For a toy space rover, design a camera head that rides on the upright winding shaft and looks round as the shaft turns. The shaft is 2 mm thick, plain and already fitted with its knob, so the head has to go on from the side, by hand, as the last step of assembly. Below the knob's underside 13.6 mm of shaft is free, and a dish aerial comes within 11.9 mm of the axis; the head must hold its height and angle by itself, may slip round when a finger pushes it with 10 N, but must not break. The yearly number is 200,000.

Going on from the side means a snap clip, so the head is acetal, moulded in one piece with two sprung jaws. Their mouth is 1.65 mm wide, so each jaw opens 0.175 mm as the shaft enters. To keep that strain near 3%, the jaws spring from the floor of a pocket 1.3 mm deep, which makes them about 2.7 mm long up to the throat. The pocket is wider round them, so they bend freely.

The jaws' bore is 1.85 mm, 0.15 mm under the shaft. They stay sprung and draw the shaft against the head's frame, and that friction holds height and angle.

A window behind the jaws lets a pin of the mould form the backs of their barbs, so no slide is needed.

The plate is 18 mm long and 7.2 mm high at its waist. Turning, it sweeps 9.5 mm and clears the dish by more than 2 mm. A ribbed pad and upright lines make its face.

The part in FreeCAD (millimetres):

```python
"""Camera head."""

import FreeCAD as App
import Part
from FreeCAD import Vector
import math

DRAFT = 1
SIDES = (1, -1)
SHAFT_D = 2
LINE_W, LINE_DEPTH = 0.4, 0.25
HEAD_L = 18
HEAD_H = 6.2
HEAD_T = 2.3
HEAD_CORNER = 0.7
HEAD_WAIST_L, HEAD_WAIST_H, HEAD_FRAME, HEAD_POCKET = 7, 7.2, 1, 1.3
HEAD_PAD_L, HEAD_PAD_H, HEAD_PAD_T, HEAD_RIBS, HEAD_RIB_L, HEAD_RIB_PITCH, HEAD_RIB_W = 8.6, 6.6, 0.4, 6, 7.6, 1, 0.7
HEAD_WINDOW_W, HEAD_WINDOW_H, HEAD_LINES_X = 2, 4.3, (5.2, 7.9)
CLIP_D, CLIP_H, CLIP_REACH = 3.6, 3.8, 1.2
CLIP_MOUTH, CLIP_GRIP, CLIP_RELIEF = 1.65, 0.15, 0.8
HEAD_Y = SHAFT_D / 2
CLIP_THROAT_Y = -math.sqrt((SHAFT_D - CLIP_GRIP) ** 2 - CLIP_MOUTH**2) / 2


def outline(length, height, y, corner=0):
    """Rectangle across X and Z at the given y, centred on the Y axis, with chamfered corners if asked."""
    a, b, c = length / 2, height / 2, corner
    if corner:
        points = [(a, c - b), (a, b - c), (a - c, b), (c - a, b),
                  (-a, b - c), (-a, c - b), (c - a, -b), (a - c, -b)]
    else:
        points = [(a, -b), (a, b), (-a, b), (-a, -b)]
    return Part.makePolygon([Vector(x, y, z) for x, z in points + points[:1]])


def tapered(length, height, y, depth, taper, corner=0):
    """Block from y towards +Y, whose sides lean inwards by the taper angle."""
    inset = depth * math.tan(math.radians(taper))
    far_corner = corner - (2 - math.sqrt(2)) * inset if corner else 0
    near = outline(length, height, y, corner)
    far = outline(length - 2 * inset, height - 2 * inset, y + depth, far_corner)
    return Part.makeLoft([near, far], True, True)


face_y = HEAD_Y + HEAD_T
plate = tapered(HEAD_L, HEAD_H, HEAD_Y, HEAD_T, 2 * DRAFT, HEAD_CORNER)
waist = tapered(HEAD_WAIST_L + 2, HEAD_WAIST_H, HEAD_Y, HEAD_T, 2 * DRAFT, HEAD_CORNER)
head = plate.fuse(waist).removeSplitter()

# Ribbed pad and upright lines on the outer face
pad = tapered(HEAD_PAD_L, HEAD_PAD_H, face_y, HEAD_PAD_T, 20)
head = head.fuse(pad).removeSplitter()
rib = tapered(HEAD_RIB_L, HEAD_RIB_W, face_y + HEAD_PAD_T, HEAD_PAD_T, 20)
ribs = [rib.translated(Vector(0, 0, (i - (HEAD_RIBS - 1) / 2) * HEAD_RIB_PITCH)) for i in range(HEAD_RIBS)]
head = head.fuse(ribs).removeSplitter()
line_h = HEAD_H - 2 * HEAD_CORNER
for x in HEAD_LINES_X:
    for side in SIDES:
        corner = Vector(side * x - LINE_W / 2, face_y - LINE_DEPTH / 2, -line_h / 2)
        head = head.cut(Part.makeBox(LINE_W, LINE_DEPTH / 2, line_h, corner))

# Pocket across the inner face, wider round the jaws so that they bend from its floor
pocket = tapered(HEAD_L - 2 * HEAD_FRAME, HEAD_H - 2 * HEAD_FRAME, HEAD_Y, HEAD_POCKET, 2 * DRAFT)
relief = tapered(CLIP_D + 2 * CLIP_RELIEF, CLIP_H + 2 * CLIP_RELIEF, HEAD_Y, HEAD_POCKET, 2 * DRAFT)
head = head.cut(pocket.fuse(relief).removeSplitter())

# Window behind the jaws, through which the mould reaches their barbs
bore, root = (SHAFT_D - CLIP_GRIP) / 2, HEAD_Y + HEAD_POCKET
head = head.cut(tapered(HEAD_WINDOW_W, HEAD_WINDOW_H, root, HEAD_T, -2 * DRAFT))

# Two jaws with a flared mouth, whose barbs draw the shaft against the frame
z = -CLIP_H / 2
start = Vector(bore, 0, z)
throat = Vector(CLIP_MOUTH / 2, CLIP_THROAT_Y, z)
half_angle = math.asin(CLIP_THROAT_Y / bore) / 2
middle = Vector(bore * math.cos(half_angle), bore * math.sin(half_angle), z)
sides = Part.makePolygon([
    start,
    Vector(HEAD_WINDOW_W / 2, root, z),
    Vector(CLIP_D / 2 + CLIP_GRIP / 2, root, z),
    Vector(CLIP_D / 2, -CLIP_REACH, z),
    Vector(SHAFT_D / 2 + CLIP_GRIP, -CLIP_REACH, z),
    throat,
])
arc = Part.Arc(throat, middle, start).toShape()
jaw = Part.Face(Part.Wire(sides.Edges + [arc])).extrude(Vector(0, 0, CLIP_H))
head = head.fuse([jaw, jaw.mirror(Vector(0, 0, 0), Vector(1, 0, 0))]).removeSplitter()

result = head
Part.show(result)
```
